A solenoid sits beside the shaft of a disc-handling arm; the gripper that it works is 70 mm further out. Design the link between them. Datum: the shaft's axis, x along the arm, z up from the underside of its floor.

- Pivot post at (35, -14): 3 mm thick at its shoulder, z 2.6, with 0.5° of taper to z 14.8. The cover is at z 15.4.
- Plunger along x, its axis at y 15, z 8.5. A groove at x 34 is 2.94 wide, with a 3 mm core between 9 mm flanges. It moves 2 mm toward the shaft and back, with up to 2.7 N.
- The gripper's rotor, z 8.6 to 11.4, has a slot 2.52 wide at (84.4, -4.1), which must move about 3.5 mm across the arm against 1.5 N.
- A slide crosses below, its top at z 3.6, between y -3 and 3.5.
- The link must not lose more than 0.5 mm of that travel by bending. 3,000 a year.

The plunger moves along the arm and the slot across it, so the link is an L about the post. Its arms are 29 and 50.4 mm long, which turns 2 mm into 3.5. Acetal runs dry, and a mould gives both arms, hub and pin at once.

The arms lie between z 3.9 and 6.9. That clears the slide by 0.3 mm and passes 0.1 mm under the plunger's core, where a 2.8 mm round nose fills the groove. Behind the nose the arm narrows to 1.8 mm, to tilt between the flanges. With the plunger drawn in it leans 6°, which puts its edge 1.34 mm from the nose's middle at the flanges' rims; half the groove is 1.47 mm. An arm 2.2 mm wide would reach 1.54 mm. The nose's play would only just take that up, so a slightly thick moulding would jam short of the full stroke. The narrower arm adds only 0.03 mm of bending at the tip.

Bending decides the long arm. A bar 3.8 mm wide throughout would give 1.7 mm under 1.5 N, half the travel. Tapered from 9.6 mm at the pivot to 3.8 at the tip, it gives about 0.2 mm, and the short arm adds about 0.18.

A 2.4 mm pin rises from the tip into the rotor's slot. The hub fills the height from the shoulder to z 15.2, so the link cocks little: 0.12 mm of play over 12.2 mm of post lets the tip sag 0.5 mm. That is more than the 0.3 mm over the slide, so an unloaded link can rest on it, with its own weight of about 2 g.

The part in build123d (millimetres):

```python
"""Grip lever. The L-shaped lever from the solenoid's plunger to the gripper's rotor, which the code calls the spider."""

import math
from build123d import *

REACH = 105
NOSE_H = 17
ARM_T = 2
PIN_D = 2.4
PLATE_T = 2.8
SPIDER_Z = 8.6
LEVER_AT, LEVER_Z, LEVER_T, TAIL_R, PLUNGER_AT = (35, -14), 3.9, 3, 21, (34, 15)


def polar(r, angle, about=(0, 0)):
    return (about[0] + r * math.cos(math.radians(angle)), about[1] + r * math.sin(math.radians(angle)))


GRIP_AT = (REACH, 0)
TAIL_ANGLE = math.degrees(math.atan2(LEVER_AT[1], LEVER_AT[0] - REACH))
TAIL_AT = polar(TAIL_R, TAIL_ANGLE, GRIP_AT)
CUT = Mode.SUBTRACT


def across(axis, at):
    return {"x": Plane((at, 0, 0), (0, 1, 0), (1, 0, 0)), "y": Plane((0, at, 0), (1, 0, 0), (0, -1, 0)), "z": Plane((0, 0, at))}[axis]


def bar(a, b, w):
    """A bar with round ends about a and b."""
    angle = math.degrees(math.atan2(b[1] - a[1], b[0] - a[0]))
    return [(*polar(w / math.sqrt(2), angle + turn, end), w / 2) for end, turn in ((a, 135), (a, 225), (b, -45), (b, 45))]


def wedge(a, b, wide, narrow):
    """A bar with square ends that narrows from a to b."""
    angle = math.degrees(math.atan2(b[1] - a[1], b[0] - a[0]))
    return [polar(w / 2, angle + turn, end) for end, w, turn in ((a, wide, 90), (a, wide, -90), (b, narrow, -90), (b, narrow, 90))]


def bend_at(a, b, c):
    """Unit directions into and out of corner b, and the sine of its turn to the left."""
    into, out = (Vector(*b[:2]) - Vector(*a[:2])).normalized(), (Vector(*c[:2]) - Vector(*b[:2])).normalized()
    return into, out, into.cross(out).Z


def inset(corners, by):
    """The outline with every edge moved inward."""
    ring = list(zip([corners[-1], *corners[:-1]], corners, [*corners[1:], corners[0]]))
    way = math.copysign(1, sum(b[0] * c[1] - c[0] * b[1] for _, b, c in ring))
    moved = []
    for a, b, c in ring:
        into, out, turn = bend_at(a, b, c)
        shift = Vector(0, 0, way * by).cross(into + out) / (1 + into.dot(out))
        r = b[2] if len(b) > 2 else 0
        moved.append((b[0] + shift.X, b[1] + shift.Y, max(r - math.copysign(1, turn * way) * by, 0.2) if r else 0))
    return moved


def sketch(corners, plane=Plane.XY):
    rounds = []
    for a, b, c in zip([corners[-1], *corners[:-1]], corners, [*corners[1:], corners[0]]):
        into, out, _ = bend_at(a, b, c)
        r, tip, half = b[2] if len(b) > 2 else 0, Vector(*b[:2]), math.radians(into.get_angle(out)) / 2
        crown = tip + (out - into).normalized() * r * (1 / math.cos(half) - 1) if r else None
        rounds.append((tip - into * r * math.tan(half), crown, tip + out * r * math.tan(half)))
    with BuildSketch(plane) as outline:
        with BuildLine():
            for (start, crown, end), following in zip(rounds, [*rounds[1:], rounds[0]]):
                if crown is not None:
                    ThreePointArc(start, crown, end)
                if (following[0] - end).length > 1e-5:
                    Line(end, following[0])
        make_face()
    return outline.sketch


def lofted(first, last, start, end, axis="z", mode=Mode.ADD):
    return loft([sketch(first, across(axis, start)), sketch(last, across(axis, end))], ruled=True, mode=mode)


def pad(corners, start, end, axis="z", draft=0, mode=Mode.ADD):
    """An extrusion from start to end, which narrows toward its end by the draft."""
    if draft:
        return lofted(corners, inset(corners, abs(end - start) * math.tan(math.radians(draft))), start, end, axis, mode)
    return extrude(sketch(corners, across(axis, start)), amount=end - start, dir=[float(axis == k) for k in "xyz"], mode=mode)


def posts(spots, d, start, end, axis="z", draft=0, mode=Mode.ADD):
    """Round bosses or holes, d across at their start."""
    length, plane = abs(end - start), across(axis, start)
    way = Vector(*[math.copysign(axis == k, end - start) for k in "xyz"])
    with Locations(*[Plane(plane.from_local_coords(spot[:2]), z_dir=way).location for spot in spots]):
        if draft:
            Cone(d / 2, d / 2 - length * math.tan(math.radians(draft)), length, align=(Align.CENTER, Align.CENTER, Align.MIN), mode=mode)
        else:
            Cylinder(d / 2, length, align=(Align.CENTER, Align.CENTER, Align.MIN), mode=mode)


def holes(spots, d, start, end, axis="z", draft=0):
    posts(spots, d, start, end, axis, draft, CUT)


COVER_T = 1.6
POST_D = 3
POST_PLAY = 0.12
HUB_D = 5.2
POST_Z = ARM_T + 0.6
PIVOT_TOP = NOSE_H - COVER_T - 0.2
NOSE_D = 2.8


def pivot_hub(spot, level):
    """A hub from the post's shoulder to just under the cover, so that its lever cocks little; the mould parts at level."""
    posts([spot], HUB_D, level, POST_Z)
    posts([spot], HUB_D, level, PIVOT_TOP, draft=0.5)
    holes([spot], POST_D + POST_PLAY, POST_Z, PIVOT_TOP, draft=0.5)


z0, z1, neck = LEVER_Z, LEVER_Z + LEVER_T, (PLUNGER_AT[0] + 0.2, PLUNGER_AT[1] - 5.5)
with BuildPart() as lever:
    posts([LEVER_AT], 10, z0, z1)
    pad(wedge(LEVER_AT, TAIL_AT, 9.6, 3.8), z0, z1)
    posts([TAIL_AT], 4, z0, z1)
    posts([TAIL_AT], PIN_D, z1, SPIDER_Z + PLATE_T)
    pad(wedge(LEVER_AT, neck, 9.6, 4.6), z0, z1)
    pad(bar(neck, PLUNGER_AT, 1.8), z0, z1)  # narrow enough to tilt between the plunger's flanges
    posts([PLUNGER_AT], NOSE_D, z0, z1)
    pivot_hub(LEVER_AT, z0)

result = lever.part
```
